A hand-pushed cart holds a load far out in front, and its rear wheels get light. It needs dead weight at the back, as low as the frame allows.

- The weight must add at least 45 N m about the front wheels' line of contact, which lies 0.80 m ahead of the frame's rear face.
- It mounts on that rear face, on two level rails 30 mm high and 120 mm apart between centres. Each has an 8 mm slot along its middle that takes M8 slot nuts.
- The frame is 770 mm wide and 150 mm high there. Stay inside this outline, since foot pedals move below it.
- It may stand out 20 mm at most behind the frame, with its fixings.
- It lives outdoors, with soot and wet ground.
- Two carts a year.

The moment asks for about 45 / (9.81 x 0.80) = 5.7 kg. In 20 mm of depth a steel plate does this easily, even with 8 mm screw heads on it. Aluminium of the same size would weigh a third.

I use S235, 700 x 150 x 8 mm: 0.70 x 0.15 x 0.008 x 7850 = 6.6 kg, or about 52 N m. The plate covers the frame's full height there and stays 35 mm inside its width on each side.

It is laser-cut with 6 mm corner radii, so no sharp corner meets a shin, and powder-coated against rust. Four 9 mm holes at 600 x 120 mm line up with the two slots. The slots leave the sideways position free, so only the 120 mm has to match, and the holes' 1 mm of play covers that.

The part in FreeCAD (millimetres):

```python
"""Ballast, drawn lying flat about its middle. On the cart y points up, and the face at z = 0 lies against the rails."""

import FreeCAD as App
import Part
from FreeCAD import Vector

CELL = 30
CLEAR = {3: 3.4, 4: 4.5, 5: 5.5, 6: 6.6, 8: 9}
BASE_Z = 270
DECK_Z = 420
LOWER_Z = BASE_Z + CELL / 2
UPPER_Z = DECK_Z - CELL / 2
BALLAST, BALLAST_SCREWS = (700, DECK_Z - BASE_Z, 8), 300  # keeps the cart standing on a 10 degree slope with 2 kg at full reach


def corners(x, y):
    return [(-x, -y), (x, -y), (x, y), (-x, y)]


BALLAST_FIXINGS = corners(BALLAST_SCREWS, (UPPER_Z - LOWER_Z) / 2)
size = BALLAST
holes = [(x, y, CLEAR[8]) for x, y in BALLAST_FIXINGS]
centre = (0, 0)
corner = 6

part = Part.makeBox(size[0], size[1], size[2], Vector(centre[0] - size[0] / 2, centre[1] - size[1] / 2, 0))
part = part.makeFillet(corner, [e for e in part.Edges if e.BoundBox.ZLength > size[2] / 2])
for x, y, d in holes:
    part = part.cut(Part.makeCylinder(d / 2, size[2] + 2, Vector(x, y, -1)))

result = part
Part.show(result)
```
